Four M12 bolts hold a water cannon's stand down through a robot's deck to two beams inside the hull. Design the part in the beam that each bolt screws into. Heights count from the deck's underside. The beam is a 40 mm square tube with 4 mm walls, its top 8 mm lower, bored 20.5 mm right through. The deck has a 13.5 mm hole, and must rest on the part without sagging. The bolt reaches 16 mm below the datum. The jet pulls a bolt up with as much as 3.7 kN and sideways with as much as 1.5 kN. Water stands on the deck, and none may get into the hull. Yearly need: 400.

Tightening a bolt on a hollow beam would crush it, and the deck would dip over the 8 mm gap. A turned S355 boss solves both. Its 28 mm head fills the gap exactly, and its 20 mm shank passes through both walls of the beam and stands out 3 mm below, so it can be welded at top and bottom. The sideways pull then goes into two walls.

The thread is M12, 22 mm deep and blind, so water that creeps down the bolt ends in the boss. Water could still pass between deck and boss. The head's top is therefore stepped to a 22 mm neck with a ledge 2 mm down. An O-ring of 2.5 mm cord lies on the ledge and is squeezed by a fifth when the deck comes down on the neck. Steel still meets steel, and the bolt keeps its tension. Even 3.7 kN on an M12 is only about 44 MPa.

CAD program (FreeCAD, mm):

```python
"""Beam boss. The monitor's support and the deck are bolted down on it; its thread is blind, and an O-ring lies round its neck"""

import FreeCAD as App
import Part
from FreeCAD import Vector

DOWN = Vector(0, 0, -1)
COARSE = {3: 0.5, 4: 0.7, 5: 0.8, 6: 1, 8: 1.25, 10: 1.5, 12: 1.75}
RIM_T = 6
GASKET_T = 2
BEAM = 40
BOSS_SHANK, BOSS_HEAD, BOSS_RING = 20, 28, (22, 2.5)


def half_section(*corners):
    """The section of a turned piece through corners (diameter, z) or (diameter, z, chamfer)."""
    spots, points = [Vector(c[0] / 2, 0, c[1]) for c in corners], []
    for k, corner in enumerate(corners):
        here, near = spots[k], (spots[k - 1], spots[(k + 1) % len(spots)])
        points += [here + (other - here).normalize() * corner[2] for other in near] if len(corner) > 2 else [here]
    return Part.Face(Part.makePolygon(points + [points[0]]))


def tapped(at, along, size, length):
    """A tapped hole; size is a coarse metric diameter."""
    pitch = COARSE[size]
    return dict(at=at, along=along, d=round(size - pitch + 0.001, 1), depth=length + 3 * pitch,
                tap=size, tap_depth=length)


def drill(shape, holes):
    """Cuts blind holes into the shape; they end in the drill's point."""
    for hole in holes:
        at, along, d, depth = hole["at"], hole["along"], hole["d"], hole["depth"]
        shape = shape.cut(Part.makeCylinder(d / 2, depth, at, along))
        shape = shape.cut(Part.makeCylinder(hole["tap"] / 2, hole["tap_depth"], at, along))
        shape = shape.cut(Part.makeCone(d / 2, 0, 0.3 * d, at + along * depth, along))
    return shape.removeSplitter()


BOSS_HOLE = [tapped(Vector(0, 0, 0), DOWN, 12, 22)]

ledge, head = -0.8 * BOSS_RING[1], -RIM_T - GASKET_T
section = half_section((0, 0), (BOSS_RING[0], 0, 0.3), (BOSS_RING[0], ledge), (BOSS_HEAD, ledge, 0.3), (BOSS_HEAD, head), (BOSS_SHANK, head),
                       (BOSS_SHANK, head - BEAM - 3, 1), (0, head - BEAM - 3))
boss = section.revolve(Vector(0, 0, 0), Vector(0, 0, 1), 360)
boss = drill(boss, BOSS_HOLE)

result = boss
Part.show(result)
```
